Under the door of a bedside cabinet, a visible rail closes the 468 mm between two oak front posts, each 40 mm deep, and ties them together. Its front and rear faces are flush with the posts. Behind it lies a 15 mm plywood floor panel, flush above and below, which carries 15 kg of books. Beneath is a base moulding that supports the rail over the front 36 mm of its depth; two 4 mm screws come up from it, 150 mm either side of the middle and 20 mm behind the front face, and reach 12 mm into the rail. The yearly need is 600.

The moulding below carries the rail, so it need not be a beam; it has to join four neighbours within 15 mm of height. It is a plain oak bar, 468 × 40 × 15 mm, sawn to length.

Each end has two 6 mm dowel holes, 10 and 30 mm from the front, so the rail cannot twist between the posts. A 6 mm hole takes 40 % of the height and leaves 4.5 mm above and below. Three biscuit slots in the rear face, at the middle and 180 mm either side, hold the floor level with the rail. They are 8 mm deep and stay clear of both the dowel holes and the screws. The screw pilots are 12.5 mm deep, which leaves 2.5 mm of wood under the visible upper face.

The part in CadQuery (millimetres):

```python
"""Bottom rail."""

import cadquery as cq

CASE_W = 552
POST_W = 42
POST_D = 40
RAIL_H = 15
PLAY = 0.5
OPENING = CASE_W - 2 * POST_W
DOWEL_D = 6
DOWEL_L = 30
BIG_BISCUIT = (47, 15, 100)
BISCUIT_T = 4
FLOOR_BISCUITS = (-180, 0, 180)
RAIL_SCREWS = (-150, 150)
PILOT = {2: 1.5, 3: 2.1, 3.5: 2.5, 4: 2.8}  # drills by screw size
SHORT_PILOT_L = 12.5
DOWEL_HOLE = DOWEL_L / 2 + 1
HANDS = (-1, 1)


def slot_centre(biscuit):
    """How far outside the joint's face the biscuit cutter's axis stays."""
    return biscuit[2] / 2 - biscuit[1] / 2 - PLAY


def dowel_y(depth):
    return depth / 4, 3 * depth / 4


FRONT_FIXINGS = [(x, POST_D / 2) for x in RAIL_SCREWS]


def rail(depth, height):
    bar = cq.Workplane("XY").box(OPENING, depth, height, centered=(True, False, True))
    for s in HANDS:
        dowel_holes = (
            cq.Workplane("YZ", origin=(s * OPENING / 2, 0, 0))
            .pushPoints([(y, 0) for y in dowel_y(depth)])
            .circle(DOWEL_D / 2)
            .extrude(-s * DOWEL_HOLE)
        )
        bar = bar.cut(dowel_holes)
    return bar


def floor_joint(y):
    return [(x, y) for x in FLOOR_BISCUITS]


pilots = (
    cq.Workplane("XY", origin=(0, 0, -RAIL_H / 2))
    .pushPoints(FRONT_FIXINGS)
    .circle(PILOT[4] / 2)
    .extrude(SHORT_PILOT_L)
)

biscuit_slots = (
    cq.Workplane("XY")
    .pushPoints(floor_joint(POST_D + slot_centre(BIG_BISCUIT)))
    .circle(BIG_BISCUIT[2] / 2)
    .extrude(BISCUIT_T / 2, both=True)
)

result = rail(POST_D, RAIL_H).cut(pilots).cut(biscuit_slots)
```
